The lower front bodywork of a small delivery vehicle. Datum: floor under the front axle; x sideways, y rearward, z up.

- Frame fixings: x = ±235, z = 215 and 300, y = −329, reached by separate bosses with 40 mm end faces.
- Number plate: 440 × 140 mm, flat, centred at z = 256.
- A separate fascia, 828 × 196 mm at z = 438, covers the face. It locates two 114 mm headlamps at x = ±298, z = 436, two probes with 20.2 mm necks at x = ±190, z = 483, and a camera at x = 0 with lenses of 18.2 mm at z = 433 and 14.2 mm at z = 448. The lamps' screws, on a 99 mm circle, are driven from behind.
- Corner probes: 20.2 mm necks, x = ±436, z = 499. Side markers: 14.2 mm stems, y = −266, z = 498.
- Side skirts start at y = −203.5. Wheel arch: 303 mm radius about y = 0, z = 215.
- The nose above starts at z = 580, its front at y = −343.
- Weekly scrapes, salt; 200 a year.

Two hundred large shells a year suit vacuum forming, which needs only one simple mould. ABS bends under a scrape. Beyond the fixings the 3 mm shell hangs free, so its corners may shake.

The mould draws straight ahead, so the sides taper by at least 1.7°. The corners have a 135 mm radius, which lets the sheet stretch evenly and glance off posts. Above z = 510 the skin leans back to meet the nose.

The face is slightly crowned, but plate and bosses need flat ground. A raised plinth, 538 × 156 mm, gives both: the plate is glued to its front and the four bosses to its back.

The fascia locates the lamps, so the openings behind it are generous. They measure 124 mm, which leaves room for a screwdriver on the 99 mm circle. After forming, the arches and lamp openings are routed, and the small holes drilled in a jig. Then it is painted.

It is a skin and absorbs no crash.

The model, in FreeCAD:

```python
"""Front bumper."""

import FreeCAD as App
import Part
from FreeCAD import Vector
from math import acos, atan2, cos, hypot, radians, sin, sqrt, tan

DECK_Z = 570
HALF_W = 485
BOX_Y1 = 1350
SKIN = 3
NOSE_Y = -343
NOSE_REAR_Y = 241
NOSE_DRAFT = 1.5
NOSE_CORNER_R = 150
BODY_Z0, BODY_HALF_W, BODY_Y0, BODY_Y1 = 165, 495, -376, 1425
BODY_CROWN_R, BODY_FRONT_R, BODY_REAR_R = 7000, 135, 70
SHOULDER_Z, SHOULDER_BLEND, TUCK_Z = 528, 18, 380
TUCK_SIDE, TUCK_FRONT, TUCK_REAR = 24, 5, 30
FLAT_Y = (260, 800)  # the sides are flat between these
SPLIT_Y, SPLIT_GAP = -204, 1
FORM_DRAFT, DRAFT_Y = 1.3, (-175, 1300)  # beyond these the sides draw in by so many degrees more
ARCH_Z = 215
ARCH_R = 303
FASCIA_Z = 438
FASCIA_Y = -388
LAMP_X = 298
PLINTH_W, PLINTH_Z, PLINTH_Y = 538, (178, 334), -391
PROBE_Z = 499
PROBE_FASCIA, PROBE_CORNER_X = (190, 483), 436
MARKER_Y = -266
CAMERA = Vector(0, FASCIA_Y, 433)
LENS_D = 18.2
UPPER_LENS_D = 14.2
LENS_PITCH = 15
X, Y, Z = Vector(1, 0, 0), Vector(0, 1, 0), Vector(0, 0, 1)


def slope(angle):
    return tan(radians(angle))


def block(x, y, z):
    """The box between two values of x, of y and of z."""
    return Part.makeBox(x[1] - x[0], y[1] - y[0], z[1] - z[0], Vector(x[0], y[0], z[0]))


def flip(v):
    return Vector(-v.x, v.y, v.z)


def pair(point, way):
    """A place, as its point and outward normal, and the same place on the vehicle's other side."""
    return [(point, way), (flip(point), flip(way))]


def on_skin(body, start, way):
    """The point where a line from start first meets a body, with the outward normal there."""
    inside = Part.makeLine(start, start + way * 600).common(body)
    point = min((v.Point for v in inside.Vertexes), key=lambda p: p.distanceToPoint(start))
    spot = Part.Vertex(point)
    face = min(body.Faces, key=lambda f: f.distToShape(spot)[0])
    normal = face.normalAt(*face.Surface.parameter(point))
    return point, normal if normal.dot(way) < 0 else -normal


def plan(z, front, crown_r, front_r, side, rear, rear_r):
    """A level outline: a crowned front, sides through the (x, y) points of side, and rounded corners."""
    (x0, y0), (x1, y1) = side[:2]
    lean = atan2(x1 - x0, y1 - y0)
    inward, along = Vector(-cos(lean), sin(lean), 0), Vector(sin(lean), cos(lean), 0)
    crown, start = Vector(0, front + crown_r, 0), Vector(x0, y0, 0) + inward * front_r
    ahead = (crown - start).dot(along)
    centre = start + along * (ahead - sqrt(ahead**2 - (crown - start).Length ** 2 + (crown_r - front_r) ** 2))
    out = (centre - crown).normalize()
    bow = [centre + way * front_r for way in (out, (out - inward).normalize(), -inward)]
    points = [Vector(x, y, 0) for x, y in side[1:-1]]
    runs = [bow, *([a, b] for a, b in zip([bow[-1], *points[:-1]], points))]
    last, end = points[-1], Vector(side[-1][0], rear, 0)
    along = (end - last).normalize()
    outward = Vector(along.y, -along.x, 0)
    reach = rear_r * tan(acos(-along.x) / 2)
    centre = end - along * reach - outward * rear_r
    runs += [[last, end - along * reach], [centre + way * rear_r for way in (outward, (outward + Y).normalize(), Y)]]
    tail = runs[-1][-1]
    runs = [[flip(bow[0]), Vector(0, front, 0), bow[0]], *runs, [tail, flip(tail)], *([flip(p) for p in run[::-1]] for run in runs[::-1])]
    return Part.Wire([(Part.LineSegment if len(run) == 2 else Part.Arc)(*(p + Z * z for p in run)).toShape() for run in runs])


def nose_side(y):
    return HALF_W - (NOSE_REAR_Y - y) * slope(NOSE_DRAFT)


def pad(centre, width, height, depth, flare, radius, inset):
    """A flat-topped pad, facing ahead, with flanks that flare by (sideways, up and down) degrees and rounded edges, inset all round."""
    top = [size - 2 * inset * (1 / cos(radians(a)) - slope(a)) for size, a in zip((width, height), flare)]
    root = [size + 2 * depth * slope(a) for size, a in zip(top, flare)]
    outlines = []
    for (w, h), back in ((top, inset), (root, inset + depth)):
        corners = [centre + Vector(i * w / 2, back, k * h / 2) for i, k in ((-1, -1), (1, -1), (1, 1), (-1, 1))]
        outlines.append(Part.makePolygon(corners + corners[:1]))
    lump = Part.makeLoft(outlines, True, True)
    root_y = centre.y + inset + depth
    return lump.makeFillet(radius - inset, [e for e in lump.Edges if e.CenterOfMass.y < root_y - 1])


def body_sizes(z):
    """The lower body at a height: front, front half width, middle half width, rear half width, rear, front radius, rear radius."""
    rise = z - SHOULDER_Z
    rise = max(rise, 0) if abs(rise) > SHOULDER_BLEND else (rise + SHOULDER_BLEND) ** 2 / (4 * SHOULDER_BLEND)
    shoulder, tuck = rise / (DECK_Z - SHOULDER_Z), (max(TUCK_Z - z, 0) / (TUCK_Z - BODY_Z0)) ** 2
    belt = (BODY_Y0, BODY_HALF_W - 5, BODY_HALF_W, BODY_HALF_W - 5, BODY_Y1, BODY_FRONT_R, BODY_REAR_R)
    deck = (NOSE_Y - 3, nose_side(BODY_Y0) + 2, HALF_W + 2, HALF_W + 2, BOX_Y1 + 20, NOSE_CORNER_R, BODY_REAR_R - 25)
    tucks = (TUCK_FRONT, -TUCK_SIDE, 0, -TUCK_SIDE, -TUCK_REAR, 0, 0)
    return [b + (d - b) * shoulder + t * tuck for b, d, t in zip(belt, deck, tucks)]


def lower_body(inset=0.0):
    """Bumpers and skirts as one body, or what lies inset inside their skin; it runs on past their upper and lower edges."""
    sections = []
    for z in range(BODY_Z0 - 15, DECK_Z + 16, 15):
        sizes, above, below = (body_sizes(z + step) for step in (0, 0.5, -0.5))
        rates = [up - down for up, down in zip(above, below)]
        insets = [inset * hypot(1, rate) for rate in rates]
        front, a, b, c, rear = (size + way * depth for size, depth, way in zip(sizes, insets, (1, -1, -1, -1, -1)))
        radii = []
        for end, flank, corner, way in ((0, 1, 5, -1), (4, 3, 6, 1)):
            rate = (way * rates[end] + rates[flank]) / sqrt(2) - rates[corner] * (sqrt(2) - 1)
            radii.append(sizes[corner] + (inset * hypot(1, rate) - (insets[end] + insets[flank]) / sqrt(2)) / (sqrt(2) - 1))
        ahead = b + (a - b) * (FLAT_Y[0] - DRAFT_Y[0]) / (FLAT_Y[0] - BODY_Y0)
        behind = b + (c - b) * (DRAFT_Y[1] - FLAT_Y[1]) / (rear - FLAT_Y[1])
        side = [(a - (DRAFT_Y[0] - BODY_Y0) * slope(FORM_DRAFT), BODY_Y0), (ahead, DRAFT_Y[0]), (b, FLAT_Y[0]), (b, FLAT_Y[1]), (behind, DRAFT_Y[1]), (c - (rear - DRAFT_Y[1]) * slope(FORM_DRAFT), rear)]
        sections.append(plan(z, front, BODY_CROWN_R, radii[0], side, rear, radii[1]))
    return Part.makeLoft(sections, True, False, False, 8)


def arch():
    """The room of a wheel arch, right across the vehicle."""
    x, foot = -600, ARCH_Z - 200
    front, rear = Vector(x, -ARCH_R, ARCH_Z), Vector(x, ARCH_R, ARCH_Z)
    front_foot, rear_foot = Vector(x, -ARCH_R, foot), Vector(x, ARCH_R, foot)
    outline = Part.Wire([
        Part.Arc(front, Vector(x, 0, ARCH_Z + ARCH_R), rear).toShape(),
        Part.makeLine(rear, rear_foot),
        Part.makeLine(rear_foot, front_foot),
        Part.makeLine(front_foot, front),
    ])
    return Part.Face(outline).extrude(X * 1200)


def bumper_body(inset=0.0):
    plinth = Vector(0, PLINTH_Y, sum(PLINTH_Z) / 2)
    bumper = lower_body(inset).fuse(pad(plinth, PLINTH_W, PLINTH_Z[1] - PLINTH_Z[0], 34, (15, 8), 8, inset))
    face = max((f for f in bumper.Faces if len(f.Wires) > 1), key=lambda f: f.Area)
    outer = face.OuterWire
    inner = [w for w in face.Wires if not w.isSame(outer)]
    return bumper.makeFillet(3 + inset, inner[0].Edges)


def skin_of(body, x, y, z):
    """The part of a body's skin that lies in a box."""
    return body().common(block(x, y, z)).cut(body(SKIN))


ACROSS = (-600, 600)


def into(point, way, d, depth, above=1):
    """A round hole that runs into the face at point, against its outward normal."""
    return Part.makeCylinder(d / 2, depth + above, point + way * above, -way)


def camera_hole(point, play=1.8, depth=30, above=1):
    """The joined holes of the two lenses, one above the other."""
    r, upper_r = (LENS_D + play) / 2, (UPPER_LENS_D + play) / 2
    level = (LENS_PITCH**2 + r**2 - upper_r**2) / (2 * LENS_PITCH)
    half = sqrt(r**2 - level**2)
    lens = point - Y * above
    left, right = lens + Vector(-half, 0, level), lens + Vector(half, 0, level)
    outline = Part.Wire([
        Part.Arc(left, lens - Z * r, right).toShape(),
        Part.Arc(right, lens + Z * (LENS_PITCH + upper_r), left).toShape(),
    ])
    return Part.Face(outline).extrude(Y * (depth + above))


BODY_Z = (BODY_Z0, DECK_Z)
LAMPS = pair(Vector(LAMP_X, FASCIA_Y, FASCIA_Z - 2), -Y)
LAMP_WAY_D = 124
FASCIA_PROBES = pair(Vector(PROBE_FASCIA[0], FASCIA_Y, PROBE_FASCIA[1]), -Y)
PROBE_HOLE, MARKER_HOLE = 20.5, 14.5


def front_bumper_holes():
    body = lower_body()
    corner_probe = on_skin(body, Vector(PROBE_CORNER_X, -600, PROBE_Z), Y)
    marker = on_skin(body, Vector(600, MARKER_Y, PROBE_Z - 1), -X)
    holes = [into(*place, PROBE_HOLE, 6) for place in pair(*corner_probe)] + [into(*place, MARKER_HOLE, 6) for place in pair(*marker)]
    return holes + [into(*place, 24, 30) for place in FASCIA_PROBES] + [camera_hole(CAMERA)]


bumper = skin_of(bumper_body, ACROSS, (PLINTH_Y - 10, SPLIT_Y - SPLIT_GAP / 2), BODY_Z)
bumper = bumper.cut([arch()] + front_bumper_holes() + [into(*place, LAMP_WAY_D, 45) for place in LAMPS])

result = bumper
Part.show(result)
```
